A servo motor's front bearing, 35 mm outside with an inner ring of 21.4 mm, sits in an aluminium seat that loses its grip when warm, and something must keep the outer ring against its shoulder while the shaft pulls or pushes with 75 N. Taking the bearing's rear face as datum, the ring stands up to 0.15 mm proud of the aluminium, which offers two M2.5 threads at radius 20.7, opposite each other. The winding's resin begins 2.4 mm behind the datum, the surrounding bore is 53 mm, and a 19 mm shaft collar turns in the middle. The motor is sealed and runs at about 100 °C; 50,000 a year.

Only 2.4 mm is free behind the bearing, so this is a flat plate, stamped from 2 mm S355 and zinc plated. Steel of that thickness is stiff enough to act as a spring: the ring stands proud of the aluminium, so the two screws pull the plate down on the ring before it meets the seat, and it keeps pressing when the aluminium grows.

The bore is 30 mm. It covers the outer 2.5 mm of the ring all round and stays well clear of the turning inner ring and collar.

The disc is 40 mm across, with two rounded ears of 4.2 mm radius round the screws. That makes 49.8 mm over the ears, inside the 53 mm bore. The holes are countersunk to 5.6 mm, since any head standing on the plate would meet the resin; flush heads leave 0.4 mm.

The model, in build123d:

```python
"""Bearing retainer."""

import math
from build123d import *

RETAINER_T, RETAINER_OD, RETAINER_ID, RETAINER_EAR = 2, 40, 30, 4.2
RETAINER_SCREW_R = 20.7
RETAINER_HOLE = 2.8
RETAINER_SINK = 5.6


def retainer_outline():
    with BuildSketch() as face:
        Circle(RETAINER_OD / 2)
        SlotCenterToCenter(2 * RETAINER_SCREW_R, 2 * RETAINER_EAR)
        fillet([v for v in face.vertices() if abs(math.hypot(v.X, v.Y) - RETAINER_OD / 2) < 0.01], 1)
    return face.sketch


with BuildPart() as plate:
    extrude(retainer_outline(), amount=RETAINER_T)
    Hole(RETAINER_ID / 2)
    with Locations((0, 0, RETAINER_T)), PolarLocations(RETAINER_SCREW_R, 2):  # flush heads clear the stator
        CounterSinkHole(RETAINER_HOLE / 2, RETAINER_SINK / 2, counter_sink_angle=90)

result = plate.part
```
